A scissor lift for 100 kg folds on arms with three pivots in line, 170 mm apart; this is the arm of the inner pair, 800 a year. Each pivot is a 20 mm pin in a lined flanged bush, 23 mm outside and 11.5 mm long with its 1.5 mm flange, which is 30 mm across. Two tubes, 30 × 3 mm, are welded between the pair, 48 and 120 mm from the middle pivot, and only 3.2 mm lies between this arm and its outer neighbour for bush flange, shim and play. With the load off centre, one arm takes up to 370 N m in its own plane at the middle pivot, and a pull of 7 kN along it.

Bending in the arm's own plane calls for depth, not thickness, so a flat bar on edge is enough. The arm is laser-cut from 12 mm S355, 40 mm deep, with round ends.

The middle pivot is the weakest section, because the largest moment meets a 23 mm hole. What is left has a section modulus of 2,590 mm³ and an area of 204 mm². So 370 N m gives 143 MPa and the pull 34 more, together half the yield of 355. The round ends leave 5 mm outside the 30 mm bush flanges.

All three holes are 23 mm, with 0.5 mm lead-in chamfers on both faces so that the bushes press in straight. Welding in the tubes pulls the arms, so the seats are reamed afterwards, in line through both arms. Two 12 mm holes show where the tubes go and vent them, so the closed tubes don't trap gas in welding and coating.

CAD program (build123d, mm):

```python
"""Inner arm. Three bushes; the small holes place and vent the cross tubes."""

from build123d import *

ARM, ARM_W, ARM_T = 340, 40, 12
ARM_BUSH = (20, 23, 11.5, 30, 1.5)
TUBES_AT = (48, 120)
EDGE = 0.5
HIGH = (Align.CENTER, Align.CENTER, Align.MAX)
CUT = Mode.SUBTRACT
UP = (0, 0, 1)
DOWN = (0, 0, -1)


def on(point, z_dir, x_dir=None):
    """The place at a point whose z axis looks along z_dir."""
    return Location(Plane(point, x_dir=x_dir, z_dir=z_dir))


def holes(points, d):
    """Round holes in the sketch that is being drawn."""
    with Locations(*points):
        Circle(d / 2, mode=CUT)


def lead_in(places, d):
    """Chamfers the mouths of bores."""
    with Locations(*places):
        Cone(d / 2 - EDGE, d / 2 + EDGE, 2 * EDGE, align=HIGH, mode=CUT)


def both_faces(point, thickness):
    """The two mouths of a hole through a plate that lies on z = 0."""
    return [on((*point, 0), DOWN), on((*point, thickness), UP)]


ARM_HOLES = (-ARM / 2, 0, ARM / 2)
VENT_D = 12
bores = [ARM_BUSH[1]] * 3
vents = TUBES_AT

with BuildPart() as arm:
    with BuildSketch():
        SlotCenterToCenter(ARM, ARM_W)
        for x, d in [*zip(ARM_HOLES, bores), *((x, VENT_D) for x in vents)]:
            holes([(x, 0)], d)
    extrude(amount=ARM_T)
    for x, d in zip(ARM_HOLES, bores):
        lead_in(both_faces((x, 0), ARM_T), d)

result = arm.part
```
